On each side of a mobile robot, one rocking arm joins a drive wheel to a rear castor; 300 are needed a year. Datum is the pivot axis, X toward the castor, Y up. The pivot is a 16 mm pin in a fork 36.4 wide, with flanged bushes of 18 outside and 1 mm flange. At X −210, Y −44 the wheel's gearbox bolts on, with a 60 mm pilot and four M6 on a 76 circle at 45°. A gas spring's M8 shoulder screw enters at X −140, Y −11. At X −90 an upright stop rod, 19 thick, has shoulders at Y ±25 and lets the arm rock ±2.7°. The castor's shoe lies at Y −20, with two M8 at X 137 and 163. The wheel pushes up with 2,000 N at worst, 51 mm outboard of the arm's middle plane.

Two bearing seats must lie square and in line, and holes come in from the side and from above. I mill the arm from 6061-T6 plate, with both bores in one set-up.

The fork less two bush flanges leaves 34.4, so the arm is 34 thick. The shoe and the stops ask for a bar 40 high about the pivot. Forward of X −115 it drops and deepens into a round boss of 96, which leaves 18 mm of metal round the gearbox pilot.

The stop rod passes through a 22 mm hole. Rocking by 2.7° shifts the hole's ends by up to 1.05 mm, and 1.5 is free. That hole leaves two strips of 6 x 40, the weakest place: 2,000 N x 120 mm on 3,200 mm³ is 75 MPa. The wheel's offset adds about 25 by twisting. 6061-T6 yields at about 240.

The spring's screw gets an M8 thread right through, and the shoe's screws get 9 mm holes from the top.

The part in OpenSCAD (millimetres):

```openscad
// Swing arm.

$fn = 96;

CLEAR_6 = 6.6;  // ISO 273 medium
CLEAR_8 = 9;
LEAD_IN = 0.5;
CASTOR_Y = 360;
CASTOR_H = 92;
SHOE_T = 12;
SHOE_SCREWS = 26;
WHEEL_D = 160;
AXLE_Z = WHEEL_D / 2;
SWING_T = 34;
SWING_H = 40;
PIVOT_Y = 210;
PIVOT_Z = CASTOR_H + SHOE_T + SWING_H / 2;
// from the pivot
SWING_STOP = -90;
SWING_KNEE = -115;
SWING_END = 185;
SWING_AXLE = [-PIVOT_Y, AXLE_Z - PIVOT_Z];
SWING_BOSS = 48;
ROD_HOLE = 22;
GEAR_PILOT = 60;
GEAR_PCD = 76;
BUSH_D = 18;
STRUT_PIN_M = 8;  // ISO 7379
SWING_STRUT = [-140, -11];
FILLET = 10;
eps = 0.01;

function polar(radius, angle) = radius * [cos(angle), sin(angle)];

function circle_of(pcd, count, start = 0) =
    [for (k = [0 : count - 1]) polar(pcd / 2, start + k * 360 / count)];

SERVO_SCREWS = [for (p = circle_of(GEAR_PCD, 4, 45)) SWING_AXLE + p];
TAIL_HOLES = [for (i = [-1, 1]) CASTOR_Y - PIVOT_Y + i * SHOE_SCREWS / 2];

// Holes through the arm's thickness.
module holes(spots, d) {
    for (p = spots)
        translate(p)
            cylinder(h = SWING_T + 2 * eps, d = d, center = true);
}

// A hole through the thickness with a lead-in at both faces.
module bore(spot, d) {
    holes([spot], d);
    translate(spot)
        for (m = [0, 1])
            mirror([0, 0, m])
                translate([0, 0, SWING_T / 2 - LEAD_IN])
                    cylinder(h = LEAD_IN + eps, r1 = d / 2, r2 = d / 2 + LEAD_IN + eps);
}

// Holes down through the arm's height, at x along it.
module crown_holes(xs, d) {
    for (x = xs)
        translate([x, 0, 0])
            rotate([90, 0, 0])
                cylinder(h = SWING_H + 2 * eps, d = d, center = true);
}

module swing_plan() {
    x = SWING_AXLE[0];
    y = SWING_AXLE[1];
    half = SWING_H / 2;
    tail = SWING_END + 2 * FILLET;  // runs long, so that the end is cut square

    difference() {
        // inner corners: at the boss and under the knee
        offset(r = -FILLET) offset(delta = FILLET) {
            // outer corner: on top of the knee
            offset(r = FILLET) offset(delta = -FILLET)
                polygon([
                    [tail, -half],
                    [tail, half],
                    [SWING_KNEE, half],
                    [x, y + 1.5 * half],
                    [x, y - 1.5 * half],
                    [SWING_KNEE, -half]
                ]);
            translate(SWING_AXLE)
                circle(SWING_BOSS, $fn = 192);
        }
        translate([SWING_END, -SWING_H])
            square([3 * FILLET, 2 * SWING_H]);
    }
}

difference() {
    linear_extrude(SWING_T, center = true)
        swing_plan();
    bore([0, 0], BUSH_D);
    bore(SWING_AXLE, GEAR_PILOT);
    holes(SERVO_SCREWS, CLEAR_6);
    holes([SWING_STRUT], STRUT_PIN_M);
    crown_holes([SWING_STOP], ROD_HOLE);
    crown_holes(TAIL_HOLES, CLEAR_8);
}
```
